This is the front shell of a red 400 V industrial plug, five poles, 16 A, to IEC 60309-2. It guards the pins and guides the plug into the wall socket. Datum: the mouth, z = 0, with the earth pin toward +y.
- Outside 56.1 mm, inside 48.8 mm, 37 mm deep.
- Outer key at +y, 6 mm wide and 3 mm high, from z = 3.5 to 14.5.
- The socket's lid hooks behind the plug at -y, at z = 41, 33 to 35 mm from the axis.
- A pin carrier, 51.5 mm across and 3 mm thick, enters from behind and lies with its front at z = 37. Its notch at +y is 4.3 mm wide and reaches in to 24.2 mm from the axis. It must not turn.
- The rear grip has an M54 x 2 male thread from z = 40 to 48 and presses on the carrier.
- A 100 N pull on the lead passes through that thread.
- Outdoors, dropped on concrete, -25 to +40 °C. 20,000 a year.

The standard fixes the front, so my work is the draft and the rear. I mould it in red flame-retardant PA6, unfilled, because it gets dropped.

The nominal diameters lie at about half depth. The bore runs from 48.5 mm at the floor to 49.1 mm near the mouth, and the outside from 55.8 to 56.4 mm. The wall is about 3.6 mm at mid-depth.

Behind it, a 51.8 mm seat leaves a ledge 1.7 mm wide at z = 37 for the carrier. A 4 mm wide key in the seat enters the carrier's notch and fixes the earth position. The M54 x 2 thread follows, inside a 58 mm collar that leaves 2 mm outside the thread.

A 65 mm flange gives the hand a stop. A lug on it reaches 35 mm from the axis for the lid, and a nib opposite shows where the key is. The tool needs a slide for the outer key and an unscrewing sleeve for the thread.

CAD program (build123d, mm):

```python
"""Shroud."""

import math
from build123d import *

UP = (Align.CENTER, Align.CENTER, Align.MIN)
DRAFT = 0.7  # degrees, default of lean(); not used here, as the bore and the outside have 0.5
SHROUD_D = 56.1
SHROUD_BORE = 48.8
SHROUD_L = 37
CEE_KEY_W, CEE_KEY_H, CEE_KEY_L, CEE_KEY_Z = 6, 3, 11, 9
FLANGE_D = 65
COLLAR_D = 58.4
GRIP_Z = 48
GRIP_M = 54
CARRIER_D = 51.5
HEAD_Z = 40


def lean(height, angle=DRAFT):
    return abs(height) * math.tan(math.radians(angle))


def turned(*points):
    """A solid of revolution about z, from (diameter, z) points."""
    with BuildPart() as part:
        with BuildSketch(Plane.XZ):
            Polygon(*[(d / 2, z) for d, z in points], align=None)
        revolve(axis=Axis.Z)
    return part.part


taper, front, seat = lean(SHROUD_L, 0.5), SHROUD_L + 0.5, CARRIER_D + 0.3
with BuildPart() as shroud:
    add(turned((seat, SHROUD_L), (SHROUD_BORE - taper, SHROUD_L), (SHROUD_BORE + taper, 0.6), (SHROUD_BORE + 1.5, 0), (SHROUD_D - 1.5, 0), (SHROUD_D - taper, 0.6),
               (SHROUD_D + taper, front), (FLANGE_D - 1, front), (FLANGE_D, front + 1), (FLANGE_D, HEAD_Z + 1), (COLLAR_D, HEAD_Z + 1), (COLLAR_D - 0.4, GRIP_Z),
               (GRIP_M, GRIP_Z), (GRIP_M, HEAD_Z - 0.5), (seat, HEAD_Z - 0.5)))
    with BuildSketch(Plane.XZ.offset(-SHROUD_D / 2 - CEE_KEY_H)):  # key
        with Locations((0, CEE_KEY_Z)):
            RectangleRounded(CEE_KEY_W - 0.1, CEE_KEY_L, 1.5)
    extrude(amount=CEE_KEY_H + 1, taper=-1)
    with BuildSketch(Plane.XY.offset(HEAD_Z + 1)):  # nib over the key; and the lug for the socket's lid
        with Locations((0, FLANGE_D / 2 - 1), (0, -FLANGE_D / 2)):
            RectangleRounded(9, 5, 1)
    extrude(amount=front - HEAD_Z - 1, taper=1)
    with Locations((0, seat / 2, SHROUD_L)):  # keys the carrier at 6 h
        Box(4, 3, HEAD_Z - SHROUD_L - 0.5, align=UP)

result = shroud.part
```
